A lifting arm stands on a round steel column, 140 mm across, which rises from the middle of a 750 mm square, 25 mm thick base plate. We need the stiffeners that brace column to plate, one on each side, 90 degrees apart; at 30 arms a year that makes 120. The arm tilts the column with up to 8.1 kN m in any direction, and one opposite pair may have to take all of it, which is about 21 kN up or down through each, 190 mm from the column's axis. A weld with 7 mm legs runs round the column's foot and must not be interrupted. There is room out to 375 mm from the axis and up to 680 mm above the plate, indoors on a workshop floor.

The moment has to get from a 140 mm tube into a wide plate, so each stiffener is a tall triangle standing on edge, in line with the column's axis. I cut it by laser from 15 mm S235 and weld it on.

It runs 225 mm out from the column, to 295 mm from the axis, and 345 mm up. The foot bears on 210 mm, so 21 kN gives 21,000 / (210 x 15) = 7 MPa on average; the size serves stiffness more than strength. The inner corner is cut off by 15 mm, which lets the column's 7 mm weld run past unbroken. The outer toe ends 20 mm high, because a sharp point would burn away under the arc. The top stops 55 mm wide.

The part in OpenSCAD (millimetres):

```openscad
// Base gusset, lying flat: x runs out from the column's face, 70 mm from its axis, and y up from the base plate's top.

$fn = 96;

PLATE = 15;
COLUMN = 140;
GUSSET_R = 295;
GUSSET_H = 345;
GUSSET_TOP_R = 125;
GUSSET_TOE = 20;
R_COLUMN = COLUMN / 2;

w = GUSSET_R - R_COLUMN;
top = GUSSET_TOP_R - R_COLUMN;

linear_extrude(height = PLATE)
    polygon([
        [PLATE, 0],
        [w, 0],
        [w, GUSSET_TOE],
        [top, GUSSET_H],
        [0, GUSSET_H],
        [0, PLATE]
    ]);
```
